In a two-finger robot gripper, this undriven link guides the rear of one finger. Datum: its palm pivot at (0, 0), top face z = 0, with the gripper's middle toward +x.

- Palm pivot: 6.8 mm pin. The fixed knuckle under the link starts at z = −13.3.
- Finger pin: 6.8 mm, at (−45.5, 0) with the gripper open. Its 9 mm head, 1.5 mm deep with a cone below, must end flush.
- The finger's own knuckle, radius 8, sits under the link from z = −13.3.
- Motion: 85° from open, swinging forward to +y.
- A toothed knuckle of radius 10.5 stands at (12.5, 25.5) and must be cleared.
- Load: about 25 N along the line of the pins when the gripper stalls.
- Both pivots must turn freely with little play.
- 50 a year, indoors.

A straight bar between the pins would pass about 0.5 mm from the toothed knuckle when the gripper is shut. The bar therefore starts from a knee 9 mm to the rear, which opens the gap to about 5 mm.

The knee adds bending: 25 N × 9 mm = 225 N mm. Where the bar is 7.5 mm wide and only 13 mm deep, that is about 2 MPa, so PLA is ample. Away from the knuckles the bar is 24.5 mm deep, which keeps the finger from sagging.

Both knuckles are 13 mm deep, and the bar is cut away below them. The finger's knuckle and the palm's can then sit underneath with 0.3 mm to spare. The finger's eye is countersunk for the pin's head.

The link prints on its flat top face with both holes upright. They are reamed to 7 mm, because a printed hole alone is too rough for a pivot.

The part in CadQuery (millimetres):

```python
"""Idler link. The undriven rear link of one finger; it points toward -x."""

import math

import cadquery as cq

LEAD_IN, BREAK = 0.5, 0.3  # chamfer of the palm pivot's hole; chamfer of the eye's edge on the bed and depth of its grooves
RUN = 0.3  # by which the straight wall of the eye's recess is shorter than that of the pin's head; the recess is wider, so the head still sinks flush
REAR_LINK = 45.5
REAR_HUB_R = 10.5
REAR_KNEE = (5, -9)
LINK_W, LINK_H, EYE_R, EYE_DEPTH, EYE_GAP = 7.5, 24.5, 8, 13, 0.4
EYE_GROOVES = (-8.5, -10, -11.5)
IDLER_STEP = 14.5
PIVOT_D = 7
PIN_HEAD_H = 1.5
PIN_RING = 10


def turned(*outline):
    """A body of revolution about z through (r, z) corners."""
    return cq.Workplane("XZ").polyline(outline).close().revolve(360, (0, 0, 0), (0, 1, 0))


def bore(d, depth, lead_in=BREAK):
    """A hole down from z = 0, with its lead-in."""
    return turned((0, 0), (d / 2 + lead_in, 0), (d / 2, -lead_in), (d / 2, -depth), (0, -depth))


def bar(start, end, width, height):
    """A round-ended bar between two points, down from z = 0."""
    dx, dy = end[0] - start[0], end[1] - start[1]
    return (
        cq.Workplane("XY")
        .center((start[0] + end[0]) / 2, (start[1] + end[1]) / 2)
        .slot2D(math.hypot(dx, dy) + width, width, math.degrees(math.atan2(dy, dx)))
        .extrude(-height)
    )


def link(start, length, grooves=()):
    """A link's bar from start to its finger eye, which takes the sunk head of a pin."""
    r, ring, sunk = PIVOT_D / 2, PIN_RING / 2, RUN - PIN_HEAD_H
    outline = [(r, sunk - ring + r), (ring, sunk), (ring, 0), (EYE_R - BREAK, 0), (EYE_R, -BREAK)]
    for z in grooves:
        outline += [(EYE_R, z + BREAK), (EYE_R - BREAK, z), (EYE_R, z - BREAK)]
    outline += [(EYE_R, -EYE_DEPTH), (r, -EYE_DEPTH)]
    eye = turned(*outline).translate((length, 0, 0))

    seat = cq.Workplane("XY", origin=(length, 0, 0)).circle(EYE_R - 1).extrude(-EYE_DEPTH)
    clearance = cq.Workplane("XY", origin=(length, 0, -EYE_DEPTH)).circle(EYE_R + EYE_GAP).extrude(-LINK_H)
    return bar(start, (length, 0), LINK_W, LINK_H).cut(seat).union(eye).cut(clearance)


hub = cq.Workplane("XY").circle(REAR_HUB_R).extrude(-EYE_DEPTH)
step = cq.Workplane("XY", origin=(0, 0, -EYE_DEPTH)).circle(IDLER_STEP).extrude(-LINK_H)

idler = (
    link(REAR_KNEE, REAR_LINK, EYE_GROOVES)
    .union(hub)
    .cut(step)
    .cut(bore(PIVOT_D, EYE_DEPTH, LEAD_IN))
    .mirror("YZ")
)

result = idler
```
